The shaft of a 2,000 rpm servo motor carries rotor and encoder, and drives a coupling. Datum: mounting face, positive into the motor.

- Coupling: plain 35 +0.01/0, ending at -79.
- Shaft seal for 40 mm, -2.7 to 5.3.
- Bearing 40 × 80 × 18, 8 to 26; it locates the shaft both ways.
- Rotor sheets, bore 45 +0.02/-0.06, 48 to 188, each with a tang 7.9 wide and 2.5 deep. A 6 mm plate, bore 44.95, presses on at each end.
- Bearing 30 × 62 × 16, 248 to 264; behind it the housing's hole is 29 mm.
- Encoder hub: 10 mm bore, 13 deep, seated at 281.3 and held by an M4 screw reaching 10.5 into the shaft.

Loads: 1,500 N across at -39.5, 500 N inward, 72 N m peak. 3,000 a year.

Round seats in line call for turning, then grinding between centres. C45 is ample. At the 35 mm shoulder, 1,500 N on a 36.5 mm lever and 72 N m give about 20 MPa combined, before notch effects. C45 can also be hardened where the seal's lip runs.

Diameters fall away on both sides of a 50 mm collar: 45, 38, 30, 26 and 10 mm to the rear, 40 and 35 mm to the front. Every piece therefore slides on from its own end.

The collar's front face and a circlip groove hold the front bearing both ways; its rear face stops the first plate. The rotor seat is 45.04 mm, and a slot 8 mm wide and 3 mm deep takes the tangs. Undercuts give the grinding wheel run-out at the shoulders. The 26 mm neck clears the housing by 1.5 mm all round.

The part in CadQuery (millimetres):

```python
"""Shaft."""

import math
import cadquery as cq

PITCH = {2.5: 0.45, 3: 0.5, 4: 0.7, 5: 0.8, 6: 1, 8: 1.25}  # ISO coarse threads
DRILL_POINT = 140
LEAD_IN = 0.5
SHIELD_T = 26
FRONT_BEARING, FRONT_BEARING_X = (40, 80, 18), 8  # 6208
FRAME_X = SHIELD_T
FRAME_L = 168
CORE_X = 48
CORE_L = 140
ROTOR_SEAT_D = 45
ROTOR_PRESS = 0.04
KEY_W = 8
KEY_DEPTH = 3
BALANCE_T = 6
SHAFT_D, SHAFT_L, SHAFT_SHOULDER_X, SHAFT_FILLET, SHAFT_CHAMFER = 35, 79, -3, 1.5, 1
CENTRE_D, CENTRE_PILOT_D, CENTRE_PILOT = 6.7, 3.15, 7  # centre hole DIN 332 A 3.15
K5 = 0.01
COLLAR_D, REAR_SHANK_D, REAR_NECK_D = 50, 38, 26
CIRCLIP_GROOVE_D = 37.5
CIRCLIP_GROOVE_W = 1.85
UNDERCUT_W, UNDERCUT = 2, 0.3
STUB_D, STUB_L, STUB_PLAY, STUB_THREAD = 10, 12.5, 0.02, 12
HOUSING_X = FRAME_X + FRAME_L
REAR_BEARING = (30, 62, 16)
REAR_BEARING_X = 248
RING_Z = 90
MOUNT_X = HOUSING_X + RING_Z
WING_T = 0.3
ENCODER_X = MOUNT_X + WING_T
HUB_NOSE = 3
STUB_X = ENCODER_X - HUB_NOSE


def round_piece(points):
    """A round piece about Z, from (diameter, z) or (diameter, z, corner radius)."""
    piece = (
        cq.Workplane("XZ")
        .polyline([(p[0] / 2, p[1]) for p in points])
        .close()
        .revolve(360, (0, 0, 0), (0, 1, 0))
    )
    for d, z, radius in (p for p in points if len(p) == 3):
        piece = (
            piece.edges("%CIRCLE")
            .filter(lambda e: abs(e.radius() - d / 2) < 1e-3 and abs(e.Center().z - z) < 1e-3)
            .fillet(radius)
        )
    return piece


def tap_drill(size):
    return round(size - PITCH[size] + 0.001, 1 if size > 2.5 else 2)


def drill_depth(size, thread):
    """Full diameter of the tap drill: one and a half pitches past the thread."""
    return round(thread + 1.5 * PITCH[size] + 0.1, 1)


def drill_tip(d):
    return d / 2 / math.tan(math.radians(DRILL_POINT / 2))


def tapped_hole(size, thread):
    """A blind tapped hole, from z = 0 downward."""
    core, deep = tap_drill(size), drill_depth(size, thread)
    return round_piece([(0, 0), (size, 0), (size, -thread), (core, -thread), (core, -deep), (0, -deep - drill_tip(core))])


def blind_hole(d, depth):
    return round_piece([(0, 0), (d, 0), (d, -depth), (0, -depth - drill_tip(d))])


def facing_front(tool, z):
    return tool.rotate((0, 0, 0), (0, 1, 0), 180).translate((0, 0, z))


BALANCE_X = (CORE_X - BALANCE_T, CORE_X + CORE_L)
SEAT_END = BALANCE_X[1] + BALANCE_T + 2
FRONT_SHOULDER = FRONT_BEARING_X + FRONT_BEARING[2]
REAR_JOURNAL_END = REAR_BEARING_X + REAR_BEARING[2] + 1
SHAFT_END = STUB_X + STUB_L
KEY_START = CORE_X - 1
FRONT_JOURNAL_D, REAR_JOURNAL_D = FRONT_BEARING[0] + K5, REAR_BEARING[0] + K5
SEAT_D, STUB_FIT_D = ROTOR_SEAT_D + ROTOR_PRESS, STUB_D - STUB_PLAY
SHAFT_PROFILE = [(SHAFT_D - 2 * SHAFT_CHAMFER, -SHAFT_L), (SHAFT_D, SHAFT_CHAMFER - SHAFT_L), (SHAFT_D, SHAFT_SHOULDER_X, SHAFT_FILLET),
                 (FRONT_JOURNAL_D - 2 * LEAD_IN, SHAFT_SHOULDER_X), (FRONT_JOURNAL_D, SHAFT_SHOULDER_X + 2 * LEAD_IN), (FRONT_JOURNAL_D, FRONT_SHOULDER),
                 (COLLAR_D, FRONT_SHOULDER), (COLLAR_D, BALANCE_X[0]), (SEAT_D, BALANCE_X[0]), (SEAT_D, SEAT_END - 2 * LEAD_IN), (SEAT_D - 2 * LEAD_IN, SEAT_END),
                 (REAR_SHANK_D, SEAT_END, 1), (REAR_SHANK_D, REAR_BEARING_X), (REAR_JOURNAL_D, REAR_BEARING_X), (REAR_JOURNAL_D, REAR_JOURNAL_END - LEAD_IN),
                 (REAR_JOURNAL_D - 2 * LEAD_IN, REAR_JOURNAL_END), (REAR_NECK_D, REAR_JOURNAL_END, 1), (REAR_NECK_D, STUB_X), (STUB_FIT_D, STUB_X),
                 (STUB_FIT_D, SHAFT_END - LEAD_IN), (STUB_FIT_D - 2 * LEAD_IN, SHAFT_END)]
CIRCLIP_GROOVE = (CIRCLIP_GROOVE_D, FRONT_BEARING_X - CIRCLIP_GROOVE_W, CIRCLIP_GROOVE_W)  # diameter, front edge, width
FRONT_UNDERCUT = (FRONT_BEARING[0] - 2 * UNDERCUT, FRONT_SHOULDER - UNDERCUT_W, UNDERCUT_W)
REAR_UNDERCUTS = [(d - 2 * UNDERCUT, x, UNDERCUT_W) for d, x in ((ROTOR_SEAT_D, BALANCE_X[0]), (REAR_BEARING[0], REAR_BEARING_X), (STUB_D, STUB_X))]
REAR_CENTRE_D = 6


def centre_depth(d):
    """Depth of a 60 degree centre's point, for that diameter at the face."""
    return d / 2 / math.tan(math.radians(30))


def centre(d):
    return round_piece([(0, 0), (d, 0), (0, -centre_depth(d))])


shaft = round_piece([(0, -SHAFT_L), *SHAFT_PROFILE, (0, SHAFT_END)])
for d, x, width in (CIRCLIP_GROOVE, FRONT_UNDERCUT, *REAR_UNDERCUTS):
    shaft = shaft.cut(
        cq.Workplane("XY", origin=(0, 0, x)).circle((COLLAR_D + 1) / 2).circle(d / 2).extrude(width)
    )

keyway = (
    cq.Workplane("YZ")
    .workplane(offset=ROTOR_SEAT_D / 2 - KEY_DEPTH)
    .center(0, (KEY_START + SEAT_END) / 2)
    .slot2D(SEAT_END - KEY_START + KEY_W, KEY_W, 90)
    .extrude(KEY_DEPTH + 1)
)

result = (
    shaft.cut(keyway)
    .cut(facing_front(centre(CENTRE_D), -SHAFT_L))
    .cut(centre(REAR_CENTRE_D).translate((0, 0, SHAFT_END)))
    .cut(facing_front(blind_hole(CENTRE_PILOT_D, CENTRE_PILOT), -SHAFT_L))
    .cut(tapped_hole(4, STUB_THREAD).translate((0, 0, SHAFT_END)))
)
```
